A three-cell battery pack, 12.6 V when full, sits in a steel box beside a circuit board. Its thin sleeve could chafe through, so it needs a second layer of insulation.

Datum: middle of the pack's top. The pack is 56 mm wide, 70 mm long and 19 mm high, with rounded long sides. Clearances are 1.5 mm to the lid above, 1 mm to the steel walls at both ends, 1.8 mm to the board on the left, 1 mm to two ribbons of wires that rise through notches in the board's edge, 1 mm to the tape's two pull tabs on the right, and 0.8 mm to a steel tab of the box that stands beside the rear 12.5 mm of the right side. Two leads, 1.7 mm thick and 2.4 mm apart, leave the middle of the left side just below the top. The underside is already stuck down on tape. The piece goes on after the pack is in place, from above. 2,000 a year.

The tightest gap is 0.8 mm, at the steel tab on the right, so the insulation must be thin and still keep its shape. I use 0.4 mm self-adhesive insulating card (fish paper), laser-cut flat and folded over a form.

It is a cap that drops on from above: a top with flaps down both ends and both sides. Only the top carries adhesive; on the flaps it would grab the pack on the way down. Folded, it is 70.8 mm long, which leaves 0.6 mm to the steel at each end, and 1.1 mm remains under the lid. On the right 0.4 mm remains to the steel tab. The flaps end 17.4 mm below the pack's top. That covers the terminal ends almost to the pack's underside but stops 1.6 mm above it, so they don't catch on the tape.

The top's corners are cut off by 3 mm, so the flaps fold without overlapping and adding thickness. This leaves 3.4 mm of each terminal end bare at either side, and 3.4 mm of each long side bare at either end, once right beside the steel tab. The flaps between keep these places 0.4 mm off the end walls and the tab. On the left the flap is split, and a gap 7 mm wide runs 8 mm into the top. The two leads together are 4.1 mm wide and pass through it without being pinched.

The model, in CadQuery:

```python
"""Battery liner. Covers the pack's top, both terminal ends and both sides, one of which faces the board; z = 0 is the top of the pack."""

import math

import cadquery as cq

CELL_PITCH, PACK_H, PACK_L = 18.5, 19, 70
LINER_T, LINER_R, LINER_FLAP, LINER_CORNER, LINER_GAP = 0.4, 0.4, 17, 3, (8, 7)


def bend(centre, run, inner, thickness, flap):
    """A sheet's bend about centre, from the top to the outward side, with the flap that hangs from it; it runs along run."""
    outer = inner + thickness
    mid = outer * math.sqrt(0.5)
    return (
        cq.Workplane(cq.Plane(origin=centre, xDir=(0, 0, 1), normal=run))
        .moveTo(-flap, inner)
        .lineTo(0, inner)
        .tangentArcPoint((inner, 0), relative=False)
        .lineTo(outer, 0)
        .threePointArc((mid, mid), (0, outer))
        .lineTo(-flap, outer)
        .close()
        .extrude(run.Length)
    )


LINER_X, LINER_Y = CELL_PITCH + PACK_H / 2 - LINER_R, PACK_L / 2 - LINER_R
END_FLAP, SIDE_FLAP = LINER_X - LINER_CORNER, LINER_Y - LINER_CORNER
LINER_FOLDS = [((-END_FLAP, -LINER_Y), (END_FLAP, -LINER_Y)), ((LINER_X, -SIDE_FLAP), (LINER_X, SIDE_FLAP)), ((END_FLAP, LINER_Y), (-END_FLAP, LINER_Y)),
               ((-LINER_X, SIDE_FLAP), (-LINER_X, LINER_GAP[1] / 2)), ((-LINER_X, -LINER_GAP[1] / 2), (-LINER_X, -SIDE_FLAP))]


def liner_top():
    """The liner's top, with a gap for the pack's leads."""
    return (
        cq.Workplane("XY")
        .rect(2 * LINER_X, 2 * LINER_Y)
        .extrude(LINER_T)
        .edges("|Z")
        .chamfer(LINER_CORNER)
        .moveTo(-LINER_X, 0)
        .rect(2 * LINER_GAP[0], LINER_GAP[1])
        .cutThruAll()
    )


liner = liner_top()
for a, b in LINER_FOLDS:
    start, run = cq.Vector(*a, -LINER_R), cq.Vector(*b, 0) - cq.Vector(*a, 0)
    liner = liner.union(bend(start, run, LINER_R, LINER_T, LINER_FLAP))

result = liner
```
